Inside a sealed camera head, two small gear motors (600 a year) each turn a worm that has its own bearings, and each motor must be kept from turning by a bracket. Take the worm's axis as x, with its wheel's centre at x = 0, y = 17.8 mm: the motor is 16 mm in diameter with its face at x = −13.5, a 5 mm boss and two M2 threads on an 11 mm circle, and the worm's hub begins at x = −10.5. The bracket stands on a pad that begins at y = 9, 3.5 mm below the axis (short of it the floor lies 9 mm below the axis), with M2.5 threads at x = −19 and −26, y = 13; it must clear the wheel, 13.6 mm in radius and 5 mm wide about the axis's height, and it holds only the motor's torque: 0.06 N m rated, and about 0.1 N m where the current is limited.

The load is tiny: 0.1 N m, over the 3.5 mm from the screws to the foot's edge, pulls on the two M2.5 screws with under 30 N. Room decides the shape, and the worm's own bore lines the motor up before the foot is screwed down, so the bracket needs no dowels. It is milled from 6061 from four sides: top, bottom, front and back. The cut from the back keeps the corner between plate and foot sharp, where the motor's rim has only 0.3 mm of room.

A plate 2.5 mm thick fits between the motor's face and the worm's hub with 0.5 mm to spare. The M2 screws are countersunk so that their heads stay out of that gap. The plate is only 10 mm high, less than the motor.

The foot, 4 mm thick, runs back beside the motor instead of under it, because the axis is only 3.5 mm above the pad and the motor's radius is 8. It carries both M2.5 screws. The edge toward the wheel is cut at a slant, which keeps it about 14 mm from the wheel's centre, just outside the teeth.

The part in build123d (millimetres):

```python
"""Head motor bracket."""

import math
from functools import cache
from build123d import *

CLEAR = {2: 2.4, 2.5: 2.9, 3: 3.4, 4: 4.5, 5: 5.5, 6: 6.6}
SUNK_HEAD = 2.24  # countersunk head over thread diameter, ISO 10642
HEAD_MOTOR = dict(d=16, gear=11, can=19, boss=5, pcd=11, m=2, screws=2, shaft=3, out=16)
HEAD_MOTOR_X, HEAD_FOOT, HEAD_FOOT_TOP, HEAD_FOOT_SCREWS = -13.5, 3.5, 0.5, [(-19, 13), (-26, 13)]  # along the worm


def polar(r, degrees):
    return r * math.cos(math.radians(degrees)), r * math.sin(math.radians(degrees))


def ring_of(pcd, count, start=0):
    return [polar(pcd / 2, start + 360 * k / count) for k in range(count)]


def frame(origin, x, z):
    return Plane(origin, x_dir=x, z_dir=z).location


def seats(face, at, spots):
    """Places on the face that looks along `face`; the spots give the other two coordinates, in x, y, z order."""
    i = "XYZ".index(face[1])
    normal = tuple(int(face[0] + "1") * (k == i) for k in range(3))
    return [frame((*s[:i], at, *s[i:]), (0, 1, 0) if i == 0 else (1, 0, 0), normal) for s in spots]


def outline(points, plane=Plane.XY):
    """A closed sketch; a third number rounds that corner."""
    with BuildSketch() as flat:
        Polygon(*[p[:2] for p in points])
        for x, y, r in (p for p in points if len(p) > 2):
            fillet(flat.vertices().sort_by_distance((x, y, 0))[0], r)
    return plane * flat.sketch


def panel(x0, x1, y0, y1, r=0, plane=Plane.XY):
    return outline([(x, y, r) if r else (x, y) for x, y in ((x0, y0), (x1, y0), (x1, y1), (x0, y1))], plane)


def prism(sketch, axis, start, end, mode=Mode.ADD):
    """Extrudes a sketch between two coordinates: drawn in (y, z) for X, (x, z) for Y and (x, y) for Z."""
    plane = {"X": Plane.YZ.offset(start), "Y": Plane.XZ.offset(-start), "Z": Plane.XY.offset(start)}[axis]
    way = Vector(*(float(a == axis) for a in "XYZ"))
    return extrude(plane * sketch, end - start, dir=way, mode=mode)


def section(points):
    """Half the section of a round piece, as (radius, z); a third number chamfers that corner."""
    corners = []
    for before, p, after in zip(points[-1:] + points, points, points[1:] + points[:1]):
        here = Vector(p[:2])
        corners += [here + (Vector(q[:2]) - here).normalized() * p[2] for q in (before, after)] if len(p) > 2 and p[2] else [here]
    return Face(Wire.make_polygon([(c.X, 0, c.Y) for c in corners]))


def sink(*points):
    add(Solid.revolve(section(list(points)), 360, Axis.Z), mode=Mode.SUBTRACT)


def bored(*steps, lead=0):
    """Flat-bottomed steps (diameter, depth), widest first, with a lead-in at the mouth."""
    points, top = [(0, 0)] + [(steps[0][0] / 2 + lead, 0)] * bool(lead), -lead
    for d, depth in steps:
        points += [(d / 2, top), (d / 2, -depth)]
        top = -depth
    sink(*points, (0, top))


def countersunk(m, depth, below=0):
    head, hole = SUNK_HEAD * m / 2, CLEAR[m] / 2
    mouth = [(1.25 * m, 0), (1.25 * m, 1.25 * m - head - below)] if below else [(head, 0)]
    sink((0, 0), *mouth, (hole, hole - head - below), (hole, -depth), (0, -depth))


@cache
def make_head_motor_bracket():
    """Takes only the motor's own torque; the worm's bore lines it up before it is screwed down."""
    face, r, (far, side) = HEAD_MOTOR_X, HEAD_MOTOR["d"] / 2, HEAD_FOOT_SCREWS[1]
    with BuildPart() as bracket:
        plan = [(face, -r), (face + 2.5, -r), (face + 2.5, r + 0.8), (face - 0.5, side + 0.5), (face - 0.5, side + 3.5), (far - 3.5, side + 3.5), (far - 3.5, r + 0.3), (face, r + 0.3)]
        prism(outline(plan), "Z", -HEAD_FOOT, HEAD_FOOT_TOP)
        prism(panel(face, face + 2.5, -r, r + 0.8), "Z", -HEAD_FOOT, r - 3)
        prism(panel(face, face + 2.5, -r, r + 0.8), "Z", 3 - r, -HEAD_FOOT)
        with Locations(*seats("+X", face + 2.5, [(0, 0)])):
            bored((HEAD_MOTOR["boss"] + 0.1, 2.5))
        with Locations(*seats("+X", face + 2.5, ring_of(HEAD_MOTOR["pcd"], 2))):
            countersunk(2, 2.5)
        with Locations(*seats("+Z", HEAD_FOOT_TOP, HEAD_FOOT_SCREWS)):
            bored((CLEAR[2.5], HEAD_FOOT + HEAD_FOOT_TOP))
    return bracket.part


result = make_head_motor_bracket()
```
